A pump's swashplate rocks through 17.5° on two curved bearing shells, and you are to design the shell; 6,000 are needed a year. Take the pivot axis as datum. The housing's seat has a radius of 42 mm and supports 44° to each side of the middle. Along the axis it is free from 26 to 43.5 mm from the shaft's centre. The swashplate's journal is 79.92 mm in diameter, covers 50° to each side of its own middle (36° at its outer edge) and spans the same width; a 4.5 x 26 mm track is cut into it. A 4 mm pin stands in the middle of the seat, 35 mm from the shaft's centre, and ends 38.5 mm from the pivot axis. The load is 18 kN, with peaks of 23 kN, in oil at up to 80 °C, and the movement is slow and frequent.

Slow rocking under load never builds a full oil film, so the shell needs a surface that slides when nearly dry. I use 2 mm DC01 strip with a thin PTFE lining, 0.025 mm, on a steel back that the seat supports all over.

The strip is cut flat with its hole, then curved to a 40 mm inside radius; one thickness throughout keeps that simple. It is 17 mm wide, nearly all the seat offers, and covers 42° to each side, so its ends stay on the seat.

At full tilt the journal leaves part of one end. About 700 mm² still bears once the track is taken off, which makes 26 MPa at 18 kN and 33 MPa at the peaks. The 4.2 mm hole drops over the pin, so the shell can't creep round with the swashplate.

CAD program (OpenSCAD, mm):

```openscad
// Cradle shell.

$fn = 96;

CRADLE_R = 40;
SHELL_T = 2;
SHELL_ARC = 42;  // to each side of the lowest point
SHELL_W = 17;
SHELL_PIN_D = 4;
SEAT_R = CRADLE_R + SHELL_T;

function polar(radius, angle) = radius * [cos(angle), sin(angle)];

module shell_profile() {
    intersection() {
        difference() {
            circle(SEAT_R, $fn = 360);
            circle(CRADLE_R, $fn = 360);
        }
        polygon([
            [0, 0],
            polar(2 * SEAT_R, -90 - SHELL_ARC),
            polar(2 * SEAT_R, SHELL_ARC - 90)
        ]);
    }
}

module shell() {
    difference() {
        rotate([90, 0, 90])
            linear_extrude(SHELL_W, center = true)
                shell_profile();

        // pin hole
        translate([0, 0, -SEAT_R - 1])
            cylinder(h = SEAT_R + 1, d = SHELL_PIN_D + 0.2);
    }
}

shell();
```
